Thin leads of a wafer tool hang down the front of an aluminium wall plate and turn out toward the room. A small saddle on the plate guides each bundle at that turn.

- Bundle: up to 5 mm across. It comes from above and leaves to the front.
- It must be laid in from the front, without threading its plugs through, and must not slip sideways or slide further down.
- Places: 141 mm to each side of the port's centre line, 1,361 mm above the underside of the opener's sill.
- Room: 18 mm in height, between a fibre hole below and a wall bolt's seat above.
- The plate is 15 mm thick and is reached only from the front.
- Load: the leads' own weight.
- The front is wiped with alcohol and water.
- One opener takes two, which makes 300 a year.

This saddle is a block with a channel that is open at the front and the top, so a lead with its plug on can simply be laid in. The channel is closed below by a 4.5 mm ledge, on which the bundle rests as it turns outward.

The block measures 20 × 15 × 12 mm, and its 15 mm height fits the 18 mm between hole and bolt seat. The channel is 10 mm wide and 8 mm deep, with 5 mm of metal on each side.

One M3 cap screw in the channel's floor holds the saddle, so no ears are needed beside it. The head is 3 mm high and leaves 5 mm of depth for the bundle. An M3 × 10 through the 4 mm floor reaches 6 mm into the plate.

It is milled from 6061-T6, with outline, channel and screw hole all cut from the front, and anodised. The channel's lower corners have a 2.5 mm radius, which an end mill can leave.

The model, in CadQuery:

```python
"""Cable saddle. Its zero is the middle of its back face, which lies on the plate at the place that the brief gives; Z points up and -Y to the front."""

import cadquery as cq

SADDLE = (20, 15, 1)
SADDLE_T = 12
SADDLE_MOUTH = (10, 20, 2.5)
SADDLE_MOUTH_Z = 7
CLEARANCE = {2: 2.4, 3: 3.4, 4: 4.5, 5: 5.5, 6: 6.6, 8: 9}

SADDLE_SCREW_D = 3
SADDLE_SCREW_SEAT = (0, -4, 2)
SADDLE_SCREW_GRIP = 4


w, h, r = SADDLE
saddle = cq.Workplane("XZ").rect(w, h).extrude(SADDLE_T).edges("|Y").fillet(r)

w, h, r = SADDLE_MOUTH
mouth = (
    cq.Workplane("XZ", origin=(0, -SADDLE_SCREW_GRIP, SADDLE_MOUTH_Z))
    .rect(w, h)
    .extrude(SADDLE_T - SADDLE_SCREW_GRIP)
    .edges("|Y")
    .fillet(r)
)

screw_hole = (
    cq.Workplane("XZ", origin=SADDLE_SCREW_SEAT)
    .circle(CLEARANCE[SADDLE_SCREW_D] / 2)
    .extrude(-SADDLE_SCREW_GRIP)
)

result = saddle.cut(mouth).cut(screw_hole)
```
